The rear wall closes a box that holds a fanless vision computer, and comes off for service. All the computer's outside cables pass through it.

Datum: middle of the wall; x across, z up; mm.

- The box is 475 wide and 492 high at the rear, measured inside, between its side walls and between floor and lid.
- Its side walls end in inward lips with pilot holes for 4.2 tapping screws at x = ±226, z = ±180.
- The computer's sockets form a row 184 wide at z = -216, facing the wall. Network plugs must pass through.
- Edges must not chafe the cables. A stock snap-in rubber bush fits a slot of 220 x 30 in sheet of 1.5.
- Oily dust outside, and open vents in the box's side walls; the wall carries no load but the pull of the cables.
- Yearly need: 12.

A flat cover is enough here, since the lips behind it give the stiffness. I use 1.52 mm DC01 steel, laser cut and powder coated, which is also the gauge that the bush snaps into.

The sheet is 475 x 492 mm. It laps the lips at the sides, but only meets the floor and the lid edge to edge. Four 4.5 mm holes match the pilot holes, so four screws release it.

The cable slot sits at z = -216 mm, level with the sockets, so cables run straight out with no bend behind the plugs. At 220 mm it is 36 mm wider than the row, and 30 mm of height passes a plug. Below it 15 mm of sheet remains, enough to keep the lower edge in one piece.

The wall does not keep the dust out: most of the slot stays open round the cables. The vents in the side walls are open too, so a seal here alone would not keep it out either. The computer has to live with the dust. It has no fan to draw it in, but its free socket needs a dust cap, and its cooling fins must be wiped at each service, when the wall is off.

CAD program (CadQuery, mm):

```python
"""Screen back, drawn flat: X runs across, Y is the brief's z, and Z points out of the box."""

import cadquery as cq

bar = 60
mid_z = 1330
top_z = 1890
eaves_z = top_z - bar
thin = 1.52
screen_y0 = 175
screen_y1 = 650
screen_w, screen_h = screen_y1 - screen_y0, eaves_z - mid_z
box_h = screen_h - 8
box_screws_z = (-180, 180)
entry_size, entry_z = (220, 30), -216  # cable entry in the back
clearance = {3: 3.4, 4: 4.5, 5: 5.5, 6: 6.6}


def corners(x, y):
    return [(x * i, y * k) for i in (-1, 1) for k in (-1, 1)]


back = (
    cq.Workplane("XY")
    .rect(screen_w, box_h)
    .extrude(thin)
    .edges("|Z")
    .fillet(2)
    .faces(">Z")
    .workplane(origin=(0, 0, 0))
    .pushPoints([(0, entry_z)])
    .slot2D(*entry_size)
    .cutThruAll()
    .pushPoints(corners(screen_w / 2 + thin - 13, box_screws_z[1]))
    .hole(clearance[4])
)

result = back
```
